Position lamps under a drone's rotors must be seen from all round and from below, yet their light sources sit on a board that shines straight down.
- The part stands inside a clear, flat-floored cup, 34 mm inside diameter, and is bonded to its floor.
- The lamp board's underside is 12.4 mm above that floor; the light sources need about 2 mm of it.
- Two screw heads hang 1.8 mm below the board, 9.5 mm either side of the axis.
- The same part serves red, green and white lamps.
- No load but its own weight and rotor vibration; 0 to 40 C.
- Four per aircraft, 600 a year.

Light that comes straight down has to be turned sideways, with some let through. A white cone under the board does both: its flank slopes at 37 degrees, so light from above is scattered mostly outward through the cup's wall, while the thin nylon glows from below.

I print it in white PA12, which scatters light by itself and suits all three colours without a coating.

The cone is 26 mm across, which leaves 4 mm to the cup's wall all round for light to leave. At 10 mm high it stops 2.4 mm short of the board, clear of the light sources, and its flank falls away well below the screw heads.

It is hollow, with a flank about 1.4 to 1.8 mm thick, so light gets through. A flat foot 3 mm wide gives the glue a ring to hold.

CAD program (build123d, mm):

```python
"""Lamp diffuser. A thin white cone on the floor of the lens: it throws the light out all round, and lets some through downward."""

from build123d import *

DIFFUSER_D, DIFFUSER_H, DIFFUSER_WALL = 26, 10, 1


def turned(*profile):
    """A piece revolved about z from its half section, given as (radius, z)."""
    with BuildPart() as piece:
        with BuildSketch(Plane.XZ):
            Polygon(*profile, align=None)
        revolve(axis=Axis.Z)
    return piece.part


r, foot = DIFFUSER_D / 2, 3 * DIFFUSER_WALL

result = turned((r, 0), (r, DIFFUSER_WALL), (DIFFUSER_WALL, DIFFUSER_H), (0, DIFFUSER_H), (0, DIFFUSER_H - DIFFUSER_WALL), (r - foot, DIFFUSER_WALL), (r - foot, 0))
```
